- A collar on the rim of a robot's tool flange. Users set its angle, lock it, and tie a sensor's lead to it.
- The rim is 68 mm across and 7 high, between the handle below and the tool above. Two grips, 62 wide, stand 38.5 from the axis on opposite sides and reach 5 up beside the rim.
- Pull on the lead: 50 N at most.
- With the tool off, it must come off and go on again with one hex key. It must not mark the rim.
- Coolant mist, and hands close by.
- 150 a year.

A free angle, one key and no marks point to a slit ring drawn together by a single screw, with no set screw to dig in.

It is a flat shape, so I cut it by laser from 6 mm 6061 plate, which stays within the 7 mm rim. A lasered edge is ridged and true only to about 0.1 mm, and would mark the rim, so the bore is cut 1 mm small and then bored smooth to size. The ring is then drilled across in a jig, and the slit is sawn last.

The bore is 68.08 and the outside 76, which passes the grips with 0.5 mm to spare and leaves the ring thin enough to close. Taking up the play needs only 0.25 mm round the circumference, and the slit is 1.5. Two lugs reach 52 and 45 mm from the axis, so they must point between the grips, and clear of the air hose that rises beside the handle. An M3 screw passes through the longer one and threads into the other, which is 7.25 mm thick.

At 1 kN in the screw and a friction of 0.15 the ring holds about 2π x 0.15 x 1000 = 940 N at the rim, 34 mm from the axis. The tie pulls 48 mm out, where the ring holds about 940 x 34 / 48 = 670 N before it slips, far over the 50 N asked.

A tie round two plain lugs slips off their ends. So the lug under the screw's head reaches 7 mm past the other, with a 3.5 mm hole for the tie drilled through its 6 mm thickness, 48 from the axis. That leaves 1.9 mm of metal on each side of the hole and 2.25 at the end, ample for 50 N. The length also keeps the rounded corner out of the head's seat, which it would cut into on a 45 mm lug.

Sharp corners and edges would scratch the hands close by. The lugs' corners have a radius of 1.5 mm, as 2 would reach the thread's mouth, and the edges of both flat faces are broken by 0.3. The two edges where the slit meets the bore are rounded with a file after sawing, or they could mark the rim.

The part in CadQuery (millimetres):

```python
"""Clamp ring. A slit ring with two lugs, drawn tight round the tool flange's rim."""

import cadquery as cq

SLIP = 0.04  # the bore's play over the rim, on the radius
BREAK = 0.3
CLEAR = {3: 3.4, 4: 4.5, 5: 5.5, 6: 6.6, 8: 9.0}
TOOL_D = 68
CLAMP_D, CLAMP_T, CLAMP_LUG, CLAMP_SLIT = 76, 6, (45, 16), 1.5  # lugs: reach, width of the pair
CLAMP_CORNER = 1.5  # at the lugs' ends; clear of the thread's mouth
TIE_LUG, TIE_HOLE = 52, (3.5, 48)  # reach of the lug under the screw's head; its hole for a tie: diameter, distance from the axis

(reach, width), (tie_d, tie_x) = CLAMP_LUG, TIE_HOLE


def clamp_screw(d, depth):
    """A cutter for one lug, from the middle of the slit outward."""
    return cq.Workplane("XZ", origin=((reach + CLAMP_D / 2) / 2, 0, CLAMP_T / 2)).circle(d / 2).extrude(depth)


piece = (
    cq.Workplane("XY")
    .circle(CLAMP_D / 2)
    .extrude(CLAMP_T)
    .union(cq.Workplane("XY").box(TIE_LUG, width / 2, CLAMP_T, centered=False))
    # the threaded lug is shorter
    .union(cq.Workplane("XY", origin=(0, -width / 2, 0)).box(reach, width / 2, CLAMP_T, centered=False))
    .cut(cq.Workplane("XY").circle(TOOL_D / 2 + SLIP).extrude(CLAMP_T))
    .cut(cq.Workplane("XY").box(TIE_LUG, CLAMP_SLIT, CLAMP_T, centered=(False, True, False)))
)
piece = piece.edges("|Z").filter(lambda e: e.Center().x > CLAMP_D / 2).fillet(CLAMP_CORNER)
piece = piece.cut(
    cq.Workplane("XY").center(tie_x, (width + CLAMP_SLIT) / 4).circle(tie_d / 2).extrude(CLAMP_T)
)
piece = piece.faces("|Z").edges().chamfer(BREAK)  # the slit's two edges at the bore are rounded with a file

result = (
    piece
    .cut(clamp_screw(3, width / 2))  # M3 thread
    .cut(clamp_screw(CLEAR[3], -width / 2))
)
```
